Between a gripper's adapter disc and the bar that carries its jaws there is a gap to fill. Measure down from the disc's underside, on the tool axis.

The disc is steel, with a central Ø24 hole 13 mm deep from below. The bar is 25 mm wide and hangs parallel to the axis, its flat face 12 mm to one side. Its top is 13 mm down, and it has two M8 threads, 15 mm deep, in that face at 58 and 98 mm.

Gripper and workpiece weigh about 10 kg, centred some 350 mm down, and the robot throws them sideways at up to 1 g. The bar must come off for repair and go back square. Coolant reaches everything. One per robot, 300 a year.

Sideways, 10 kg at 1 g makes 100 N × 0.35 m = 35 N m at the disc. A Ø40 round bar takes that with under 6 MPa, and with about 12 at its weakest section, across the upper screw hole, so stiffness and room for the screws set its size, and mild steel S235 will do. It is also easy to weld to the disc.

The post is turned, with a Ø23.9 spigot, 12 mm long, that centres it in the disc's hole for welding. It reaches 118 mm down, 20 mm past the lower screw.

One side is milled flat, 12 mm from the axis, from 11 mm below the disc to the end. The flat is 32 mm wide, so the 25 mm bar lies fully on it and can't turn round the post. Two Ø9 holes cross the post at 58 and 98 mm. Counterbores 9 mm deep sink the heads, and M8 × 35 screws then reach 12 mm into the bar. The finished post is blackened.

The screws alone don't bring the bar back square in the plane of the flat. They have 1 mm of play in their holes, 40 mm apart, which lets the bar tilt 1.4° either way, or 7 mm at the load's centre. So two 6 × 18 mm dowels sit on the flat's centre line, 46 and 110 mm down. They are pressed 9 mm into reamed holes 10 mm deep, and stand 9 mm out of the flat.

The bar's designer is asked for two seats to match, 10 mm deep and 6.02 to 6.04 mm wide: a round hole for the upper dowel and, for the lower one, a slot 7 mm long down the bar, so that a small error in the spacing can't make it bind. At most 0.04 mm of play over 64 mm then leaves a tilt of under 0.04°, which is less than 0.2 mm at the load's centre. Until the bar has these seats, the dowels stay out, since they would hold it 9 mm off the flat, and it must be set square by hand each time it goes back.

The part in FreeCAD (millimetres):

```python
"""Gripper post. z runs up the tool axis, with the disc's underside at z = -307; the bar lies on the +x side."""

import math
import FreeCAD as App
import Part
from FreeCAD import Vector

CLEAR = {3: 3.4, 4: 4.5, 5: 5.5, 6: 6.6, 8: 9, 10: 11, 12: 13.5, 16: 17.5, 20: 22}
COUNTERBORE = {4: 8, 5: 10, 6: 11, 8: 15, 10: 18, 12: 20}
LEAD = 1  # lead-in chamfer
REAM_POINT = math.tan(math.radians(90 - 118 / 2))  # point of the drill before a reamer, per radius
REAR, FRONT = Vector(1, 0, 0), Vector(-1, 0, 0)


def clear(spot, out, m, depth, sunk):
    """A through hole for a screw, with a counterbore for its head."""
    start = spot + out
    hole = Part.makeCylinder(CLEAR[m] / 2, depth + 2, start, -out)
    head = Part.makeCylinder(COUNTERBORE[m] / 2, sunk + 1, start, -out)
    return hole.fuse(head)


def ream(spot, out, d, depth):
    """A blind reamed hole, with the drilled hole going on below it."""
    core = d / 2 - 0.1
    tip = depth + 1.5
    reamed = Part.makeCylinder(d / 2, depth + 1, spot + out, -out)
    drilled = Part.makeCylinder(core, tip, spot, -out)
    point = Part.makeCone(core, 0, core * REAM_POINT, spot - out * tip, -out)
    return reamed.multiFuse([drilled, point])


DISC_UNDER = -307
POST_END = -425
POST_D, POST_SPIGOT, POST_SCREW_Z = 40, 24, (-365, -405)
BAR_X = 12
BAR_TOP = -320

post = Part.makeCylinder(POST_D / 2, DISC_UNDER - POST_END, Vector(0, 0, POST_END))
post = post.makeChamfer(LEAD, [e for e in post.Edges if isinstance(e.Curve, Part.Circle)])

spigot = Part.makeCylinder((POST_SPIGOT - 0.1) / 2, 12, Vector(0, 0, DISC_UNDER))
spigot = spigot.makeChamfer(LEAD, [e for e in spigot.Edges
                                   if isinstance(e.Curve, Part.Circle) and e.CenterOfMass.z > DISC_UNDER + 11])

piece = post.fuse(spigot).removeSplitter()

# the flat that the bar lies on
flat = Part.makeBox(POST_D / 2 - BAR_X + 1, POST_D + 20, BAR_TOP - POST_END + 4,
                    Vector(BAR_X, -(POST_D + 20) / 2, POST_END - 2))
POST_BOLTS = [clear(Vector(-POST_D / 2, 0, z), FRONT, 8, POST_D / 2 + BAR_X, 9) for z in POST_SCREW_Z]
POST_DOWELS = [ream(Vector(BAR_X, 0, z), REAR, 6, 10) for z in (-353, -417)]  # pressed in here, they bring the bar back square

for cutter in [flat] + POST_BOLTS + POST_DOWELS:
    piece = piece.cut(cutter)

result = piece.removeSplitter()
Part.show(result)
```
